- The only pull on a wide bedside drawer, so it sits in the middle and is used every day. Two per chest, 3,000 a year.
- It mounts on a painted plywood front 18 mm thick, bowed outward to a radius of 442 mm. The front can be drilled to suit, and its inside can be reached.
- It should look hand-worked, echo the drawer's bow, and stay square to the drawer's edges for good.
- Fingers must fit behind it.
- Worst load: a 27 kg child hanging from it, 265 N down.

A hand-hammered look on 3,000 knobs a year points to die-casting, with the texture cut into the die. The knob is zinc, nickel plated.

A plate about 40 mm square and 3 mm thick is bowed to a 50 mm radius and stands 20 mm off the drawer. That leaves 13 to 17 mm behind it for fingertips. Its rim has 3° of draft and the stem 1°, so both leave the die. Shallow dents, at most 0.55 mm deep, cover the face. The plate's front and back edges are rounded to 0.8 mm: without that the back edge, which the fingers pull on, would be sharp, about 62° at the left and right sides. The die parts where the back rounding meets the rim, so the rounding leaves it too.

One M4 screw from inside the drawer enters a hole 13 mm deep. A single screw would let the plate turn, so two 3.8 mm pegs, 16 mm apart, enter the front. They grow from a 4 × 20 mm upright rib, which also takes the bending: 265 × 20 / (4 × 20² / 6) = 20 MPa, small for cast zinc.

The model, in FreeCAD:

```python
"""Knob. A square plate, bowed like the drawer and hammered, on a tapered stem with a rib and two pegs.

Drawn lying on its back: the drawer's face is at z = 0, z points out of the drawer and y points up.
"""

import FreeCAD as App
import Part
from FreeCAD import Vector
from math import atan2, cos, radians, sin, sqrt, tan

KNOB, KNOB_H, KNOB_BOW, KNOB_WALL, KNOB_DRAFT, KNOB_EASE = 40, 20, 50, 3, 3, 0.8
KNOB_CORNER = 1.5
DENT_PITCH, DENT_R, DENT_DEPTH = 5.6, 12, (0.3, 0.5, 0.4, 0.55, 0.35)
STEM_D = 9
STEM_DRAFT = 1
STEM_FILLET = 1
KNOB_SCREW = 4
KNOB_TAP = 13
PEG_D = 3.8
PEG_L = 5
PEG_PITCH = 16
PEG_HOLE = 4
SIDES = (-1, 1)


def seat(height):
    """Outline of the stem and its rib at a height, with the corners between them rounded."""
    flare = height * tan(radians(STEM_DRAFT))
    r, w, end = STEM_D / 2 + flare, PEG_HOLE / 2 + flare, PEG_PITCH / 2
    # Centre of the corner rounding, and where it meets the round stem
    reach = STEM_D / 2 + STEM_FILLET
    cx = PEG_HOLE / 2 + STEM_FILLET
    cy = sqrt(reach**2 - cx**2)
    tx, ty = cx * r / reach, cy * r / reach
    # Middle of the corner rounding
    half = atan2(cy, cx) / 2
    mx = cx - (STEM_FILLET - flare) * cos(half)
    my = cy - (STEM_FILLET - flare) * sin(half)

    def arc(*points):
        return Part.Arc(*[Vector(x, y, height) for x, y in points]).toShape()

    def line(*points):
        return Part.LineSegment(*[Vector(x, y, height) for x, y in points]).toShape()

    return Part.Wire([
        arc((tx, -ty), (r, 0), (tx, ty)),
        arc((tx, ty), (mx, my), (w, cy)),
        line((w, cy), (w, end)),
        arc((w, end), (0, end + w), (-w, end)),
        line((-w, end), (-w, cy)),
        arc((-w, cy), (-mx, my), (-tx, ty)),
        arc((-tx, ty), (-r, 0), (-tx, -ty)),
        arc((-tx, -ty), (-mx, -my), (-w, -cy)),
        line((-w, -cy), (-w, -end)),
        arc((-w, -end), (0, -end - w), (w, -end)),
        line((w, -end), (w, -cy)),
        arc((w, -cy), (mx, -my), (tx, -ty)),
    ])


def rim(height):
    """Outline of the drafted block at a height above its base, with rounded corners."""
    inset = height * tan(radians(KNOB_DRAFT))
    side = KNOB / 2 - inset
    centre = KNOB / 2 - KNOB_CORNER
    middle = centre + (KNOB_CORNER - inset) * sqrt(0.5)
    base = Vector(0, 0, KNOB_H / 2 + height)
    u, v = Vector(1, 0, 0), Vector(0, 1, 0)
    edges = []
    for _ in range(4):
        start = base + u * side - v * centre
        corner = base + u * side + v * centre
        edges.append(Part.LineSegment(start, corner).toShape())
        edges.append(Part.Arc(corner, base + (u + v) * middle, base + u * centre + v * side).toShape())
        u, v = v, u * -1
    return Part.Wire(edges)


tapped = True

axis, stem = KNOB_H - KNOB_BOW, KNOB_H - KNOB_WALL / 2

# Bowed plate with drafted sides, rounded at the back too, where the fingers pull
block = Part.makeLoft([rim(0), rim(KNOB_H)], True, True)
tube = Part.makeCylinder(KNOB_BOW, 2 * KNOB).cut(Part.makeCylinder(KNOB_BOW - KNOB_WALL, 2 * KNOB))
tube.Placement = App.Placement(Vector(0, KNOB, axis), App.Rotation(Vector(1, 0, 0), 90))
knob = tube.common(block)
bowed = [
    edge
    for face in knob.Faces
    if isinstance(face.Surface, Part.Cylinder)  # the bowed front and back
    for edge in face.Edges
]
knob = knob.makeFillet(KNOB_EASE, bowed)

# Stem and rib, widening towards the plate
knob = knob.fuse(Part.makeLoft([seat(0), seat(stem)], True, True))
roots = [
    edge
    for face in knob.Faces
    for root in face.Wires
    if not root.isSame(face.OuterWire)
    for edge in root.Edges
]
knob = knob.makeFillet(STEM_FILLET, roots)

# Pegs
for s in SIDES:
    peg = Part.makeCone(
        PEG_D / 2,
        PEG_D / 2 - PEG_L * tan(radians(STEM_DRAFT)),
        PEG_L,
        Vector(0, s * PEG_PITCH / 2, 0),
        Vector(0, 0, -1),
    )
    knob = knob.fuse(peg)

# Hammered dents, in staggered columns
spots = [
    ((i - 3) * DENT_PITCH * sqrt(3) / 2, (j + (i % 2) / 2 - 2.75) * DENT_PITCH)
    for i in (0, 2, 4, 6, 1, 3, 5)
    for j in range(6)
]
ball = Part.makeSphere(DENT_R, Vector(0, 0, 0), Vector(1, 0, 0))
for k, (x, y) in enumerate(spots):
    reach = KNOB_BOW + DENT_R - DENT_DEPTH[k % len(DENT_DEPTH)]
    angle = x / KNOB_BOW
    knob = knob.cut(ball.translated(Vector(reach * sin(angle), y, axis + reach * cos(angle))))

if tapped:
    knob = knob.cut(Part.makeCylinder(KNOB_SCREW / 2, KNOB_TAP))

result = knob
Part.show(result)
```
